- Seals the opening where leads pass from a drone's arm tube up into an electronics housing, and supports the housing's inboard end.
- Datum: tube axis is z = 0; the opening's centre is x = 0, y = 0.
- Tube: 60 mm outside, 1.5 mm wall, with an oval opening 38 × 22 mm, long side along the tube.
- Housing floor: flat, underside at z = 33.5, with an opening of the same size.
- An oval plug, 35 × 19 mm, stands in the boot from z = 12 up to the floor, and must be held and sealed.
- Rain, sun and constant vibration.
- The housing ends 29 mm inboard of the centre and is 66 mm wide.
- Quantity: 400 a year.

Between a round tube and a flat floor the gap varies, from 3.5 mm at the crown to more at the sides. A moulded pad fills it: flat on top, hollowed underneath to the tube's radius. The hollow sits 0.6 mm low, so the floor squeezes the pad all round as it is screwed down. At 46 × 30 mm the pad overlaps the opening by 4 mm everywhere.

A neck of 38 × 22 mm drops through the tube wall. It centres the boot and keeps the leads off the cut edge. Its bore is 34 × 18 mm, 1 mm smaller than the plug each way, so the 2 mm wall stretches round the plug, grips it and seals.

EPDM stands rain and sunlight. The shape has no undercut: pad, neck and bore all lie along one pull, so a simple two-part mould, parted at the flat face, is enough.

CAD program (build123d, mm):

```python
"""Cable boot."""

import functools
from build123d import *

TUBE_D = 60
COLLAR_R = 33.5
ESC_BASE_T = 2.5
ESC_Z = COLLAR_R + ESC_BASE_T
BOOT_PAD = (46, 30)
BOOT_HOLE = (38, 22)
BOOT_BORE = (34, 18)
BOOT_SQUEEZE = 0.6
UP = (Align.CENTER, Align.CENTER, Align.MIN)
piece = functools.cache


def holes(points, d, start, end, along="z"):
    """Holes at points (x, y) along z, (y, z) along x or (x, z) along y, in the piece that is being built."""
    place = {"z": lambda a, b: Pos(a, b, start), "x": lambda a, b: Pos(start, a, b) * Rot(0, 90, 0), "y": lambda a, b: Pos(a, start, b) * Rot(-90, 0, 0)}[along]
    with Locations(*[place(*p) for p in points]):
        Cylinder(d / 2, end - start, align=UP, mode=Mode.SUBTRACT)


def oval(size, z, x=0):
    """A slot size[0] long and size[1] wide, along x about (x, 0), at height z."""
    with BuildSketch(Plane.XY.offset(z)) as slot:
        with Locations((x, 0)):
            SlotOverall(*size[:2])
    return slot.sketch


@piece
def make_cable_boot():
    """Seals the lead hole between the tube and the speed controller, carries its inboard end, and holds the pod's plug. About its own axis."""
    with BuildPart() as boot:
        extrude(oval(BOOT_PAD, COLLAR_R), -10)
        holes([(0, -BOOT_SQUEEZE)], TUBE_D, -BOOT_PAD[0], BOOT_PAD[0], "x")
        extrude(oval(BOOT_HOLE, COLLAR_R), -9.5)
        extrude(oval(BOOT_BORE, 0), ESC_Z, mode=Mode.SUBTRACT)
    return boot.part


result = make_cable_boot()
```
